A drone's cargo hook has two equal side plates, 14 mm apart, which hold its moving pieces. With the hanging pin as datum, x towards the latch and y up, in mm, each plate takes 10 mm pins at (0, 0), (−24, −80) for the jaw and (78, −30) for the latch, a 10 mm buffer dowel at (−24, −30), a 12 mm bush at (40, −14), and M5 bolts at (22, −59) and (55, −59). A sling ring of 16 mm wire enters from below at x = 0 and rests on the jaw at y = −70. The latch's leg reaches down to y = −100 between x = 74 and 94 and must be shielded from knocks. With 300 kg on the hook, one plate carries 1.5 kN at the hanging pin, 1.1 kN at the jaw and 0.35 kN at the latch. Yearly need: 80.

The latch works only if all the pins stand exactly where they should in both plates. Each plate is therefore one flat 7075 profile, with outline and holes milled in the same set-up. The same piece serves on either side.

A throat 22 mm wide rises to y = −46, leaving the ring's wire 3 mm on each side and 8 mm above. Behind it a leg 29 mm wide carries the jaw's pin. At that hole 19 × 8 = 152 mm² remain, so 1.1 kN gives only about 7 MPa. The 8 mm thickness is generous for the steady load and leaves strength for knocks and for the jaw's blow on its buffer.

In front the plate reaches down to y = −102 and forward to x = 98, so it covers the whole of the latch's leg and ends 2 mm below it. The edge slopes there, which lets a released ring slide out. With its lower edge at y = −98, the plate would leave the last 2 mm of the leg bare, and a forward knock on the bare toe can push the latch off the jaw and drop the load.

The model, in CadQuery:

```python
"""Hook cheek."""

import cadquery as cq

CLEAR = {3: 3.4, 4: 4.5, 5: 5.5, 6: 6.6, 8: 9, 10: 11, 12: 13.5}
PIN_PLAY = 0.02  # over a pin in its reamed hole; dowels are set with retaining compound
HINGE_D = 10
BUSH_D = 12
SIDE_T = 8
THROAT_W, THROAT_TOP, JAW_SEAT = 22, -46, -70  # for a sling ring of 16 mm wire
JAW_AT = (-24, -80)
JAW_HUB = 13
HEEL_R = 50
JAW_DOWEL = 10
LATCH_AT = (78, -30)
LATCH_LOW = -100
CAM_AT = (40, -14)
HOOK_BOLTS = [(22, -59), (55, -59)]

JAW_STOP = (JAW_AT[0], JAW_AT[1] + HEEL_R)


def cheek_plate():
    """Behind the throat it carries the jaw; in front it shields the latch's toe, with a way for the ring to slide out."""
    half, (jx, jy), front = THROAT_W / 2, JAW_AT, LATCH_AT[0] + 20
    throat_y = THROAT_TOP - half
    corners = [(-12, 13), (jx - 16, JAW_STOP[1] + 12), (jx - 16, jy - JAW_HUB), (-half, jy - JAW_HUB), (half, JAW_SEAT), (52, JAW_SEAT), (66, LATCH_LOW - 2), (front, LATCH_LOW - 2), (front, -20), (12, 13)]
    return (
        cq.Workplane("XY")
        .polyline([*corners[:4], (-half, throat_y)])
        .threePointArc((0, THROAT_TOP), (half, throat_y))
        .polyline(corners[4:], includeCurrent=True)
        .close()
        .extrude(SIDE_T / 2, both=True)
        # every corner but the two where the throat's arc runs into its sides
        .edges("|Z")
        .filter(lambda e: abs(e.Center().y - throat_y) > 0.01)
        .fillet(6.5)
    )


CHEEK_PINS = [(0, 0), JAW_AT, LATCH_AT]

cheek = cheek_plate()
for places, d in ((CHEEK_PINS, HINGE_D + PIN_PLAY), ([CAM_AT], BUSH_D), ([JAW_STOP], JAW_DOWEL + PIN_PLAY), (HOOK_BOLTS, CLEAR[5])):
    cheek = cheek.faces(">Z").workplane(origin=(0, 0, 0)).pushPoints(places).hole(d)

result = cheek
```
